- Rotating disc of a spring-applied holding brake, clamped between a steel armature behind and a fixed steel plate in front.
- Datum: motor axis and the armature's face.
- Clamping force 370 N. The brake must hold 3 Nm with a good margin; assume friction of 0.3 on steel.
- Plate: 5 mm in front of the armature when clamped, bore 42.4 mm.
- Three fixed spacers stand round the disc; their near sides are 25.5 mm from the axis.
- Hub: twelve teeth, 32 mm root and 35.5 mm tip, 20° flanks, from 3.5 to 19.5 mm in front of the datum. The disc slides on it and is entered blind from the front.
- The total gap on release is only 0.15 mm.
- Up to 4000 rpm released, dry. 20,000 discs a year.

Holding torque wants the lining far out. The disc is 50 mm across, 0.5 mm inside the spacers. Its rear face is relieved by 0.8 mm inside the lining, and in front the plate's bore sets the same 42.4 mm limit. Both faces rub at a mean radius of 23 mm: 2 × 0.3 × 370 × 0.023 = 5.1 Nm.

A 5 mm disc alone would meet the hub over only 1.5 mm. A boss, 40.6 mm across, therefore passes through the plate and reaches 13 mm from the datum, for 9.5 mm of overlap.

The body is bakelite, hot-pressed. Its linings are then faced, since the 5 mm thickness sets a gap of 0.15 mm. The spline is broached with 0.06 mm of play at each flank and 0.2 mm at tips and roots, so the disc slides freely with little lost motion. A 1.5 mm lead-in at the boss's front end finds the hub.

The model, in FreeCAD:

```python
"""Friction disc."""

import FreeCAD as App
import Part
from FreeCAD import Vector
from math import cos, radians, sin, sqrt, tan

DISC_T = 5
DISC_D, LINING_BORE, LINING_RELIEF = 50, 42.4, 0.8  # the disc rubs only outside this bore, which is also the plate's
DISC_BOSS_D, DISC_BOSS_L = 40.6, 13                 # carries the spline; from the disc's rear face
SPLINE_TEETH, SPLINE_ROOT_D, SPLINE_TIP_D, SPLINE_FLANK = 12, 32, 35.5, 20
SPLINE_PLAY, SPLINE_ROOM, SPLINE_LEAD = 0.06, 0.2, 1.5      # at each flank (0.4 degrees in all), at tips and roots, and the lead-in of hub and disc


def polar(r, angle):
    return r * cos(radians(angle)), r * sin(radians(angle))


def turned(points, angle):
    c, s = polar(1, angle)
    return [(x * c - y * s, x * s + y * c) for x, y in points]


def slope(height, angle):
    return height * tan(radians(angle))


UP = Vector(0, 0, 1)


def outline(points):
    """A closed outline through 3D points."""
    return Part.Face(Part.makePolygon(points + points[:1]))


def spline_points(play=0, room=0):
    """The hub's teeth, or with play and room the disc's bore; the first tooth stands half a pitch from +x."""
    root, tip, middle = SPLINE_ROOT_D / 2, SPLINE_TIP_D / 2, (SPLINE_ROOT_D + SPLINE_TIP_D) / 4
    half = lambda r: slope(middle, 90 / SPLINE_TEETH) + play - slope(r - middle, SPLINE_FLANK)
    flank = [(sqrt(r ** 2 - half(r) ** 2), half(r)) for r in (tip + room, root + room)]
    tooth = [(x, -y) for x, y in flank[::-1]] + flank
    return [p for k in range(SPLINE_TEETH) for p in turned(tooth, (k + 0.5) * 360 / SPLINE_TEETH)]


def disc_moulding(stock=0):
    """The disc as pressed, with stock on both linings; they are turned, since its thickness sets the brake's gap."""
    r, lining, boss, bore, edge = DISC_D / 2, LINING_BORE / 2, DISC_BOSS_D / 2, SPLINE_ROOT_D / 2 - 0.3, 0.2
    section = [(bore, LINING_RELIEF), (lining - LINING_RELIEF, LINING_RELIEF), (lining + stock, -stock), (r - edge - stock, -stock), (r, edge), (r, DISC_T - edge),
               (r - edge - stock, DISC_T + stock), (boss, DISC_T + stock), (boss - 0.2, DISC_BOSS_L),
               (bore + SPLINE_LEAD + 1, DISC_BOSS_L), (bore + 0.2, DISC_BOSS_L - SPLINE_LEAD)]
    return outline([Vector(x, 0, z) for x, z in section]).revolve(Vector(0, 0, 0), UP, 360)


spline = outline([Vector(x, y, 0) for x, y in spline_points(SPLINE_PLAY, SPLINE_ROOM)]).extrude(UP * DISC_BOSS_L)
corners = [e for e in spline.Edges if abs(e.CenterOfMass.z - DISC_BOSS_L / 2) < 1e-6]
spline = spline.makeFillet(0.3, corners)

disc = disc_moulding().cut(spline)

result = disc
Part.show(result)
```
